The hydraulic tank of our robot sits deep in the hull, and its oil must be filled and dipped from the front bay once the cover there is off.

Datum: the tank's front face, on the axis of its outlet; y ahead, z up.

- The outlet is a cutting-ring union for 25 mm tube, with a socket from y = 6 to 26.
- A bulkhead stands at y = 40 to 52. Its window runs from z = -20 to 142 and 112 mm to each side.
- An electrics shelf lies overhead at z = 170, up to y = 30.
- The batteries begin at y = 170, their low stop at y = 136.
- The tank's top is at z = 120, and the breather on it ends at z = 142. Full oil must not run out.
- The dipstick plug fits a 21 mm bore, and its stick hangs 135 mm down.

Mineral oil, no pressure to speak of. Quantity: 12 a year.

The union fixes the outside at 25 mm and the plug fixes the bore at 21, so the tube has a 2 mm wall. Stainless 304 needs no paint inside or out, and the cutting ring bites into it.

One bend is enough. The pipe runs level through the bulkhead's window, then turns up at y = 120. That keeps it 37 mm from the batteries. The bend radius is 50 mm, twice the diameter, and it starts at y = 70, clear of both union and bulkhead.

The mouth stands at z = 190, 70 mm above the tank's top, so a full tank can't overflow there. The breather ends 48 mm below the mouth, though, so the tank is filled by the stick and never up to the mouth: oil poured above z = 142 runs out of the breather. Oil stands equally high in pipe and tank. The stick reaches down to z = 55, just above the bend, and so reads the upper part of the tank in a straight length of pipe.

CAD program (build123d, mm):

```python
"""Filler pipe, in the robot's coordinates: the brief's datum lies at (0, 650, 130)."""

from build123d import *

AHEAD = (0, 1, 0)
TANK_FRONT, FILLER_Z, FILLER_Y, FILLER_TOP, FILLER_D, FILLER_WALL, FILLER_BEND = 650, 130, 770, 320, 25, 2, 50
CUT = Mode.SUBTRACT

start = (TANK_FRONT + 6, FILLER_Z)
with BuildPart() as part:  # the tank is filled and dipped from under the nose cover
    with BuildLine(Plane.YZ):
        FilletPolyline(start, (FILLER_Y, FILLER_Z), (FILLER_Y, FILLER_TOP), radius=FILLER_BEND)
    with BuildSketch(Plane((0, *start), z_dir=AHEAD)):
        Circle(FILLER_D / 2)
        Circle(FILLER_D / 2 - FILLER_WALL, mode=CUT)
    sweep()

result = part.part
```
